A floor-cleaning robot's single front wheel steers in a bearing housing that is bolted to a 5 mm frame plate. We need the member that carries the wheel's load from there to the frame's two rails. 400 a year.

- Datum: the steering axis and the plate's top face.
- The rails are 40 × 40 × 4 steel tube and lie on the plate. Their inner faces are 110 mm to each side of the axis.
- One member crosses 95 mm ahead of the axis and one 95 mm behind it.
- The housing's flange has a radius of 69 mm. A gear turns 85 mm above the plate.
- The wheel pushes up with 2,700 N. It also pulls fore and aft with 1,900 N at the floor, 305 mm below the plate's top.
- Wet floors and detergent splash.

The fore-and-aft pull decides the size. Over the 190 mm between the two members it gives 1,900 × 305 / 190 = 3,050 N on each, and half of the wheel load adds 1,350 N.

I take the rails' own 40 × 40 × 4 tube in S235. With 4,400 N in the middle of a 220 mm span, the bending moment is 242 N m. Divided by a section modulus of 5,500 mm³, that is 44 MPa against a yield of 235 MPa. The same stock saves a second tube size, and its flat side lies on the plate for welding.

The piece is two square saw cuts, 220 mm apart, so it fills the gap between the rails. At 40 mm wide it clears the housing's flange by 6 mm, and its top is 45 mm under the gear. It has no holes. It is welded to the plate and both rails, and powder coated with the frame.

CAD program (OpenSCAD, mm):

```openscad
/*
Head brace. Two of them carry the front wheel's load from the steering head to the rails.
The origin is the middle of the tube, 95 mm ahead of or behind the steering axis and 20 mm above the plate's top; x runs along the tube to the robot's left, and z up.
*/

$fn = 96;

RAIL = 40;
RAIL_WALL = 4;
RAIL_X = 130;
eps = 0.01;

module rounded_rectangle(w, h, r) {
    offset(r = r)
        square([w - 2 * r, h - 2 * r], center = true);
}

module box_section(w, h, wall) {
    difference() {
        rounded_rectangle(w, h, 2 * wall);
        rounded_rectangle(w - 2 * wall, h - 2 * wall, wall);
    }
}

// sketches in y and z, looking to the left
module side(x) {
    translate([x, 0, 0])
        rotate([90, 0, 90])
            children();
}

side(RAIL / 2 - RAIL_X)
    linear_extrude(2 * RAIL_X - RAIL)
        box_section(RAIL, RAIL, RAIL_WALL);
```
